Design the lid's half of a hinge for a benchtop centrifuge. Two such hinges carry the lid, which opens by 62°.

Datum: pin axis along x, centred on the hinge; y forwards, lid shut.
- Pin: 6 mm, turning freely.
- Deck half: two knuckles with a 28.4 mm gap between them, 56 mm over all.
- Lid: flat underside 7 mm above the axis, with M5 threads at x = ±8 mm, y = 21 mm. An air slot starts at y = 40 mm.
- Deck: flat, 7 mm below the axis.
- Under the lid, from y = 10 mm forwards, only 6 mm of height is free where the deck half's screw heads stand (x = ±20 mm, y = 21 mm, 9.5 mm across).
- Load: up to 361 N at the pin, pulling the leaf away from the lid. It comes from a 315 N gas spring outboard of one hinge.
- Wiped with detergent and 70% ethanol.
- 4,000 a year, two per machine.

Knuckle and plate share one constant section, so I extrude it in 7075-T6, saw it into 56 mm lengths, drill the bore and holes, and mill only what differs. At 4,000 a year this saves cutting the round knuckle from solid.

The knuckle is 12.5 mm across with a 6.1 mm bore, which leaves a 3.2 mm wall and 0.75 mm to lid and deck. Milling removes it at both sides and leaves 28 mm in the middle, with 0.2 mm of play each side in the deck half.

The plate is 5.25 mm thick and reaches 30 mm forwards, short of the air slot. It clears the deck half's screw heads by 0.75 mm. Its own screws are at ±8 mm, so their heads pass between the others, which are at ±20 mm.

The pull bends the plate most at the screws: 361 N x 21 mm = 7.6 N·m. Between the two 5.5 mm holes and the edges, 45 mm of width remains, so the stress is 7,580 / (45 x 5.25² / 6) = 37 MPa, against 505 MPa yield. Anodising protects it from cleaning.

The part in build123d (millimetres):

```python
"""Lid leaf, drawn upside down: y points backwards, and the face against the lid is at z = -7."""

from build123d import *

M5_HOLE = 5.5
LID_GAP = 14
HINGE_W = 56
KNUCKLE_W = 28
KNUCKLE_R = 6.25
LEAF_L = 30
LEAF_T = 5.25
HINGE_PIN = 6
LEAF_HOLE_Y = -21
LID_LEAF_HOLES = (-8, 8)
HINGE_BORE = HINGE_PIN + 0.1
GAP_Y = KNUCKLE_R + 4
LID_LEAF_GAPS = [(s * KNUCKLE_W, KNUCKLE_W, 4 * GAP_Y, 2) for s in (-1, 1)]


def holes(plane, points, d, depth=6):
    with Locations(plane), Locations(*points):
        Cylinder(d / 2, 2 * depth, mode=Mode.SUBTRACT)


def leaf_section():
    with BuildSketch() as section:
        Circle(KNUCKLE_R)
        with Locations((0, -LID_GAP / 2)):
            Rectangle(LEAF_L, LEAF_T, align=(Align.MAX, Align.MIN))
    return section.sketch


gaps = LID_LEAF_GAPS
screws = LID_LEAF_HOLES

with BuildPart() as leaf:
    with BuildSketch(Plane.YZ):
        add(leaf_section())
        Circle(HINGE_BORE / 2, mode=Mode.SUBTRACT)
    extrude(amount=HINGE_W / 2, both=True)
    for middle, width, length, radius in gaps:
        with BuildSketch(), Locations((middle, -GAP_Y)):
            RectangleRounded(width, length, radius, align=(Align.CENTER, Align.MIN))
        extrude(amount=LID_GAP, both=True, mode=Mode.SUBTRACT)
    holes(Plane.XY.offset(-LID_GAP / 2), [(x, LEAF_HOLE_Y) for x in screws], M5_HOLE)

result = leaf.part
```
